- Brings light from a row of green LEDs to the outside of a vehicle's rounded corner, where it shows as a glowing line.
- Datum: the front face of the flat LED board, at its middle.
- A steel carrier stands 5 to 9 mm ahead of the board, with an opening 156.4 × 12.4 in front of the LEDs. The piece is bonded to the carrier with polyurethane.
- The corner's outer wall is an arc of R147 about a point 73.5 behind the board's face and 5.4 to one side. It ends in a straight run.
- The wall's slot is 13 high and spans about 209 across the view from the board: 109 from the board's middle on the side of the arc's centre, and 100 on the other, where the straight run lies. A 3 mm tinted lens lies on the wall, with a matching slot.
- The line should stand slightly proud of the lens.
- Rain and sun outside; both corners of the vehicle have one.
- 300 a year.

The light has to travel some 70 mm and spread from a straight row to a curve. A flat piece of acrylic does this by itself: light stays inside by reflection at the top and bottom faces and leaves at the front edge. Acrylic also stands sunlight. Laser cutting leaves its edges polished, so the entry and exit faces need no further work.

The bar is 10 thick. A tail 156 wide passes through the carrier and ends 4 mm from the board. Behind the wall the bar widens to 207, and the shoulders so formed stop it against the carrier, which sets its depth.

At 12.4 high, the carrier's opening would leave a 12 mm thickness only 0.4 of room, and sheet sold as 12 mm does not keep to that: extruded it may measure 12.6, cast 13.6, and then the tail does not enter. Sheet sold as 10 mm measures at most 10.5 extruded or 11.4 cast, so either enters without being picked. The tail is packed up to the middle of the opening until the polyurethane has set. In the wall's slot this leaves about 1.5 above and below the bar, where 12 mm would leave 0.5. Against rain, that gap and the one at each end of the bar are closed with a narrow bead of clear neutral silicone once the lens is on, kept off the bar's front edge. Extruded acrylic crazes more readily under adhesive where the laser has heated it, so bars cut from it are annealed before bonding, 4 hours at 80 °C.

The front edge follows the wall at R152, which puts it 1 to 2 mm proud of the lens, so the line can also be seen from the side. The piece is the same above and below its middle plane, so turned over it fits the other corner.

The model, in CadQuery:

```python
"""Middle light bar. z = 0 is its middle plane.

The origin is not the brief's datum: that lies at x = 341.3, y = 143.0, and the board faces 52 degrees from -y toward +x.
"""

import math
import cadquery as cq

SKIN = 2
LAMP_CENTRE = (280, 184)
LAMP_R = 147
LENS_T = 3
LAMP_BARS = [(-37, 6, 284), (-66, 18, 250), (-95, 26, 207)]  # height, then first and last length along the wall
BAR_T, BAR_PROUD, BAR_TAIL = 10, 2, 156  # sheet sold as 10 mm measures 11.4 at most, and the carrier's opening is 12.4 high
LAMP_BOARD_AT = (340, 144, -66)
LAMP_BOARD_TURN = 52
CARRIER_T = 4
BOARD_T = 1.6
SPACER = (6, 3.2, 5)


def sin(angle):
    return math.sin(math.radians(angle))


def cos(angle):
    return math.cos(math.radians(angle))


def lamp_plan(out):
    """All that lies behind the lamp's wall, grown by out."""
    (x, y), r = LAMP_CENTRE, LAMP_R + out
    return (
        cq.Workplane("XY")
        .moveTo(200, y - r)
        .lineTo(x, y - r)
        .threePointArc((x + r * sin(45), y - r * cos(45)), (x + r, y))
        .lineTo(x + r, 400)
        .lineTo(200, 400)
        .close()
    )


def lamp_point(run, out=0):
    """The point so far along the lamp's wall and so far out from it."""
    angle = min(math.degrees(run / LAMP_R), 90)
    return LAMP_CENTRE[0] + (LAMP_R + out) * sin(angle), LAMP_CENTRE[1] - (LAMP_R + out) * cos(angle) + run - math.radians(angle) * LAMP_R


row = 1

seat = cq.Plane(
    origin=(*LAMP_BOARD_AT[:2], 0),
    xDir=(cos(LAMP_BOARD_TURN), sin(LAMP_BOARD_TURN), 0),
    normal=(0, 0, 1),
)
first, last = (seat.toLocalCoords(cq.Vector(*lamp_point(run, -SKIN), 0)).x for run in LAMP_BARS[row][1:])
shoulder = BOARD_T + SPACER[2] + CARRIER_T
bar = (
    cq.Workplane(seat)
    .polyline([
        (first, -150),
        (last, -150),
        (last, -shoulder),
        (BAR_TAIL / 2, -shoulder),
        (BAR_TAIL / 2, CARRIER_T + 1 - shoulder),
        (-BAR_TAIL / 2, CARRIER_T + 1 - shoulder),
        (-BAR_TAIL / 2, -shoulder),
        (first, -shoulder),
    ])
    .close()
    .extrude(BAR_T / 2, both=True)
    .intersect(lamp_plan(LENS_T + BAR_PROUD).extrude(BAR_T / 2, both=True))
    .clean()
)

result = bar
```
